A crane lowers a robot's 350 kg beam onto two posts. Fitters need something solid to push it against, so that it lands in the right place before its screws go in.

- Each post ends in a level head plate 15.9 mm thick. A frame of the same outline and thickness, welded under the beam, comes to rest on it with the edges flush.
- The lug is welded to the head plate's edge, one on an end and one on a side.
- The beam runs on past the end, directly above the frame, so nothing may rise more than 15 mm above the head plate.
- Sideways push: about 0.7 kN, the friction of the resting beam.
- 240 a year.

All this needs is a block that stands a little higher than the head plate. I saw 52 mm lengths from 19 × 12.7 mm S235 bar and weld them on with the 19 mm side upright, flush with the plate's underside. That leaves 3.2 mm above the plate: enough to catch the frame's edge, and far below the beam.

The contact is 52 × 3.2 mm, so 0.7 kN presses with about 4 MPa. The 12.7 mm thickness gives the weld a firm root.

There is no hole, no machining and no left or right hand. The bar's rolled face is the stop, which is accurate enough for the fitters to start the screws.

The part in OpenSCAD (millimetres):

```openscad
// Head lug, lying on its stop face: on the post, y is vertical and z points away from the head plate's edge. The origin is the middle of the stop face.

$fn = 96;

T13 = 12.7;
T19 = 19.05;
HEAD_LUG = [52, T19, T13];

translate([-HEAD_LUG[0] / 2, -HEAD_LUG[1] / 2, 0])
    cube(HEAD_LUG);
```
